A driverless tote carrier, 280 kg laden, needs a horizontal chassis member: frame tubes are welded on top, drive units and castors hang below. Positions are from its centre, x along the vehicle. Two drive wheels, 150 mm across and 40 wide, turn at x 0, y ±230, 61 mm below the underside; they swing up 10 mm more, moving 2 mm towards −x. Springs of up to 340 N press them down round M10 rods at (75, ±168), and M6 rubber buffers at (78, ±199) end their rise. Four 12 mm locating pegs stand at (±180, ±257). Floor sensors hang on M5 screws at x −235, −155 and 235, y ±18. Rows of leads up to 190 mm wide pass at x ±304. The outer shell, lowered over it, leaves 547 mm across and 665 along. Mass matters. Indoor use; 120 a year.

The plate has to hold many things in register and still be light. I laser-cut it from 6 mm S235, which welds well and gives an M10 thread four turns. The threads are cut after welding.

At the top of its swing a wheel cuts the underside over a length of 110 mm. The openings are 130 × 50 mm, which leaves about 8 mm at the tighter end and 5 at each side. The leads get slots of 196 × 24 mm.

The plate is 658 × 541 mm, so the shell passes with 3 mm a side. Three windows, one of 355 × 190 mm and two of 105 × 80, lie clear of all fixing points. They save 83,000 mm² × 6 mm of steel, or 3.9 kg, and leave a plate of about 11.8 kg.

The model, in CadQuery:

```python
"""Base plate."""

import math
import cadquery as cq

SIDE_Y = 275
SKIN = 1.5
INNER_Y = SIDE_Y - SKIN
TENON_X = 180
TUBE_R = 3
BASE_X = 329
BASE_T = 6
SHELL_PLAY = 3
BASE_Y = INNER_Y - SHELL_PLAY
WHEEL_OPENING, BASE_WINDOW_X, BASE_WINDOW_W, SIDE_WINDOW, SIDE_WINDOW_AT = (130, 50), (-140, 215), 190, (105, 80), (160, 190)
LEAD_X = 304
HUB_SLOT = (24, 196)
PILOT_Y = 257
PILOT_D = 12
HANGER_X = (-260, 260, -180)
HANGER_PITCH = 36
HANGER_SCREW_X = 25
TRACK = 460
ARM_Y = 194
ARM_T = 10
SPRING_X = 75
SPRING_Y = 168
BUFFER_X = 78


def grid(across, high, centre=(0, 0)):
    """The four corners of a rectangular hole pattern."""
    return [(centre[0] + i * across / 2, centre[1] + j * high / 2) for i in (-1, 1) for j in (-1, 1)]


def pair(pitch, centre=(0, 0), upright=False):
    return [(centre[0], centre[1] + s * pitch / 2) if upright else (centre[0] + s * pitch / 2, centre[1]) for s in (-1, 1)]


def rounded(across, high, r, points=((0, 0),)):
    """Blocks of the plate's thickness with rounded corners, centred on the points."""
    return (
        cq.Workplane("XY")
        .pushPoints(points)
        .box(across, high, BASE_T, centered=(True, True, False))
        .edges("|Z")
        .fillet(r)
    )


HANGER_SCREWS = [p for x in HANGER_X for p in pair(HANGER_PITCH, (x - math.copysign(HANGER_SCREW_X, x), 0), upright=True)]
BUFFERS, SPRING_RODS = pair(2 * ARM_Y + ARM_T, (BUFFER_X, 0), upright=True), pair(2 * SPRING_Y, (SPRING_X, 0), upright=True)
PILOTS = grid(2 * TENON_X, 2 * PILOT_Y)

base = (
    rounded(2 * BASE_X, 2 * BASE_Y, TUBE_R)
    .cut(rounded(*WHEEL_OPENING, 8, pair(TRACK, upright=True)))
    # three windows lighten the plate
    .cut(rounded(BASE_WINDOW_X[1] - BASE_WINDOW_X[0], BASE_WINDOW_W, 20, [(sum(BASE_WINDOW_X) / 2, 0)]))
    .cut(rounded(*SIDE_WINDOW, 20, pair(2 * SIDE_WINDOW_AT[1], (SIDE_WINDOW_AT[0], 0), upright=True)))
)

base = (
    base.faces(">Z")
    .workplane(origin=(0, 0, 0))
    .pushPoints(pair(2 * LEAD_X))
    .slot2D(HUB_SLOT[1], HUB_SLOT[0], 90)
    .cutThruAll()
    .pushPoints(PILOTS)
    .hole(PILOT_D + 0.2)
    .pushPoints(SPRING_RODS)
    .hole(10)
    .pushPoints(BUFFERS)
    .hole(6)
    .pushPoints(HANGER_SCREWS)
    .hole(5)
)

result = base
```
